The loose lid of an electroblotting unit is lowered over two upright posts, which line it up before its electrical contacts meet. Design the post; 600 are needed a year.

- It stands on an acrylic deck. A 4.3 mm hole on its axis passes through 10.5 mm of deck and backing and can be reached from below.
- Buffer splashes on the deck must not get through that hole.
- The lid's hole is 15.5 mm in diameter with a 17 mm mouth. The lid's underside sinks to 3.5 mm above the deck and must stay free to settle.
- Contact pins beside the posts are 44 mm tall. They meet their sockets 3 mm above the lid's underside and can find them from 2.6 mm off centre. The posts must be in their holes first.
- To open the unit, thumbs push down on the posts, which must stand well clear of the lid's top, up to 14.5 mm above the deck.
- It survives 50 N sideways at its tip.
- It can be renewed with hand tools.

The post has to catch the lid loosely and then centre it, so it tapers. I turn it from acetal, which slides well against the lid and is tough.

It is 44 mm tall, level with the pins, so it is 3 mm into the lid when they reach their sockets. There it is about 11 mm thick and holds the lid within 2.2 mm, inside the 2.6 mm that the pins can catch. At the lid's lowest position it is 13.8 mm thick, which still leaves 0.9 mm all round for settling.  At least 29 mm stands out of the closed lid for the thumbs.

An M4 x 20 screw from below holds it, with about 7.5 mm of thread engaged. A 50 N knock pulls on the screw with 50 x 44 / 7 = 314 N, or 314 / (π x 4 x 7.5) = 3.3 MPa in the thread.

A 1.2 mm deep recess in the foot squeezes a 1.5 mm O-ring by 20% around the hole.

CAD program (FreeCAD, mm):

```python
"""Guide post."""

import FreeCAD as App
import Part
from FreeCAD import Vector

POST_D = 14
POST_TOP_D = 11
POST_H = 44
POST_EDGE = 1
M4 = 4
M4_CORE = 3.3
POST_TAP_L = 11
POST_DRILL_L = 15
ORING_SEAT_D, ORING_SEAT_H = 7.5, 1.2  # an O-ring 4 x 1.5 seals the post to the deck


def rim(part, z, d):
    """The round edge of diameter d at height z."""
    return [e for e in part.Edges if isinstance(e.Curve, Part.Circle)
            and abs(e.Curve.Center.z - z) < 0.01 and abs(2 * e.Curve.Radius - d) < 0.01]


post = Part.makeCone(POST_D / 2, POST_TOP_D / 2, POST_H)
post = post.makeChamfer(POST_EDGE, rim(post, POST_H, POST_TOP_D))
post = post.cut(Part.makeCylinder(ORING_SEAT_D / 2, ORING_SEAT_H))
post = post.cut(Part.makeCylinder(M4 / 2, POST_TAP_L))
post = post.cut(Part.makeCylinder(M4_CORE / 2, POST_DRILL_L))

result = post
Part.show(result)
```
